A welding robot's wrist swings ±140° in a one-piece fork; a reducer drives and locates it on the right, and this part supports it on the left while the wires of the last motor pass through the joint. Measured inward from its seat on the fork's outer side, there is a 48 mm bore 9 mm long, then, in the wrist, a lip seal for a 35 mm shaft from 11 to 15.5 mm and a 35 mm ball bearing from 16.5 to 23.5 mm; four M4 threads lie on a 59 mm circle in a recess 72 mm across and 9 mm deep. The bearing brings up to 800 N, the wires need a 25 mm passage, and the yearly number is 1,000.

The fork is in one piece, so the wrist goes in first and this support enters from outside. It is a flanged sleeve: a 68 mm flange, 4 mm thick, takes four M4 screws, a 47.96 mm spigot centres it in the fork, and a 34.98 mm journal carries seal and bearing.

The journal ends 24.5 mm from the seat, 1 mm past the bearing, with a 1.5 mm taper that eases it through the seal's lip. The 0.02 mm of play lets the bearing slide, so the reducer alone sets the wrist's position along the axis and the two supports don't fight there.

A 29 mm bore leaves room for a plastic liner and the wires. The journal's wall is then 3 mm. At the spigot's shoulder, 800 N × 12.5 mm over 2,200 mm³ is about 4.5 MPa, so stiffness and a good running surface matter more than strength. I turn it from C45, grind the journal and blacken the piece.

CAD program (build123d, mm):

```python
"""Trunnion."""

import math
from collections import namedtuple
from build123d import *

FIT = 0.04
SLOT_PLAY = (0.5, 0.01)  # of a dowel, each way along its slot and across it
PITCH = {3: 0.5, 4: 0.7, 5: 0.8, 6: 1, 8: 1.25, 10: 1.5}
CLEAR = {3: 3.4, 4: 4.5, 5: 5.5, 6: 6.6, 8: 9, 10: 11}
GLAND = (2, 1.2)  # width and depth of an O-ring's groove
TRUNNION_X = -51
TRUNNION_PCD = 59
TRUNNION_BEARING = (35, 47, 7)  # 6807-2RS
TRUNNION_SEAL = (35, 47, 4.5)
TRUNNION_BORE = 29
WRIST_X = 40
SIDES = {"+X": (1, 0, 0), "-X": (-1, 0, 0), "+Y": (0, 1, 0), "-Y": (0, -1, 0), "+Z": (0, 0, 1), "-Z": (0, 0, -1)}


def across(axis, level):
    """The sketch plane square to an axis. Its coordinates are (y, z), (x, z) or (x, y)."""
    return {"X": Plane.YZ.offset(level), "Y": Plane.XZ.offset(-level), "Z": Plane.XY.offset(level)}[axis[-1]]


def spot(side, at, level):
    """A place on a face, with its z pointing out of that side."""
    plane = across(side, level)
    return Plane(plane.from_local_coords(at), plane.x_dir, SIDES[side]).location


def polar(radius, angle, at=(0, 0)):
    return at[0] + radius * math.cos(math.radians(angle)), at[1] + radius * math.sin(math.radians(angle))


def ring(pcd, count, start=0, at=(0, 0)):
    return [polar(pcd / 2, start + 360 * k / count, at) for k in range(count)]


def rect(u0, u1, v0, v1, radius=0):
    return [(u0, v0, radius), (u1, v0, radius), (u1, v1, radius), (u0, v1, radius)]


def outline(corners):
    """The face inside corners (u, v) or (u, v, radius)."""
    points, edges, ends = [Vector(*c[:2]) for c in corners], [], []
    for k, (here, corner) in enumerate(zip(points, corners)):
        back, on = (points[k - 1] - here).normalized(), (points[(k + 1) % len(points)] - here).normalized()
        radius, half = (corner[2] if len(corner) > 2 else 0), math.radians(back.get_angle(on)) / 2
        leg = radius / math.tan(half)
        ends.append((here + back * leg, here + (back + on).normalized() * (radius / math.sin(half) - radius) if radius else None, here + on * leg))
    for (start, middle, end), (after, _, _) in zip(ends, ends[1:] + ends[:1]):
        if middle is not None:
            edges.append(Edge.make_three_point_arc(start, middle, end))
        if (after - end).length > 1e-6:
            edges.append(Edge.make_line(end, after))
    return Face(Wire(edges))


def prism(axis, corners, start, end):
    return Solid.extrude(across(axis, start) * outline(corners), Vector(SIDES["+" + axis[-1]]) * (end - start))


def turned(profile):
    """The solid of revolution about z of corners (radius, z)."""
    return Solid.revolve(Plane.XZ * outline(profile), 360, Axis.Z)


Pocket = namedtuple("Pocket", "name corners top floor")
Bore = namedtuple("Bore", "name d top floor at lead", defaults=((0, 0), 0))  # with a lead-in chamfer it is an H7 seat
Groove = namedtuple("Groove", "name d top at")  # for an O-ring, d across outside
Drilled = namedtuple("Drilled", "name d points top depth")
Sunk = namedtuple("Sunk", "name d points top depth")
Tapped = namedtuple("Tapped", "name d points top depth fine", defaults=(0,))  # fine: the pitch, if it isn't the coarse one
Reamed = namedtuple("Reamed", "name d points top depth")
Slot = namedtuple("Slot", "name d at toward top depth")  # for a dowel that only clocks the piece: it points toward the dowel or pilot that locates it
Lead = namedtuple("Lead", "name d top floor at lead")  # a lead-in at the far end of a seat
POINT = math.tan(math.radians(20))


def turned_by(corners, angle, at=(0, 0)):
    return [(*polar(v, angle + 90, polar(u, angle, at)), *r) for u, v, *r in corners]


def slot_corners(slot):
    (half, r), (u, v) = [slot.d / 2 + play for play in SLOT_PLAY], slot.at
    return turned_by(rect(-half, half, -r, r, r), math.degrees(math.atan2(slot.toward[1] - v, slot.toward[0] - u)), slot.at)


def pitch_of(thread):
    return thread.fine or PITCH[thread.d]


def pilot_hole(hole):
    """Diameter and full depth of the drill that goes first."""
    if isinstance(hole, Tapped):
        return round(hole.d - pitch_of(hole) + 0.001, 1), hole.depth + 2 * pitch_of(hole)
    return (hole.d - 0.2, hole.depth + 1) if isinstance(hole, Reamed) else (hole.d, hole.depth)


def removed(side, cut):
    """The solids that one feature takes away."""
    if isinstance(cut, Pocket):
        return [prism(side, cut.corners, cut.floor, cut.top)]
    if isinstance(cut, Slot):
        return [prism(side, slot_corners(cut), cut.top - sum(SIDES[side]) * cut.depth, cut.top)]
    r = cut.d / 2
    if isinstance(cut, Groove):
        return [spot(side, cut.at, cut.top) * turned(rect(r - GLAND[0], r, -GLAND[1], 0))]
    if isinstance(cut, (Bore, Lead)):
        depth = abs(cut.top - cut.floor)
        mouth = [(r, -cut.lead), (r + cut.lead, 0)] if cut.lead else [(r, 0)]
        return [spot(side, cut.at, cut.top) * turned([(0, 0), (0, -depth), (r, -depth), *mouth])]
    d, depth = pilot_hole(cut)
    step = [(d / 2, -cut.depth), (r, -cut.depth)] if d < cut.d else []
    hole = turned([(0, 0), (0, -depth - (0 if isinstance(cut, Sunk) else POINT * d / 2)), (d / 2, -depth), *step, (r, 0)])
    return [spot(side, at, cut.top) * hole for at in cut.points]


def machine(cuts):
    """Takes the listed features out of the part that is being built."""
    for side, features in cuts.items():
        add([solid for cut in features for solid in removed(side, cut)], mode=Mode.SUBTRACT)


BEARING_X = TRUNNION_SEAL[2] + 1 - WRIST_X


def lathe_piece(profile, *steps):
    with BuildPart() as piece:
        with BuildSketch(Plane.XZ):
            Polygon(*profile, align=None)
        revolve(axis=Axis.Z)
        for cuts in steps:
            machine(cuts)
    return piece.part


TRUNNION_END = BEARING_X + TRUNNION_BEARING[2] + 1 - TRUNNION_X
TRUNNION_R = (TRUNNION_BEARING[0] - FIT / 2) / 2  # the bearing slides on it: the reducer alone locates the wrist along the axis
TRUNNION = ([(TRUNNION_BORE / 2 + 0.5, -4), (33.5, -4), (34, -3.5), (34, 0), (24 - FIT / 2, 0), (24 - FIT / 2, 7), (23.5 - FIT / 2, 7.5), (TRUNNION_R, 7.5),
             (TRUNNION_R, TRUNNION_END - 1.5), (16.8, TRUNNION_END), (TRUNNION_BORE / 2, TRUNNION_END), (TRUNNION_BORE / 2, -3.5)],
            {"-Z": [Drilled("screws", CLEAR[4], ring(TRUNNION_PCD, 4, 45), -4, 5)]})

result = lathe_piece(*TRUNNION)
```
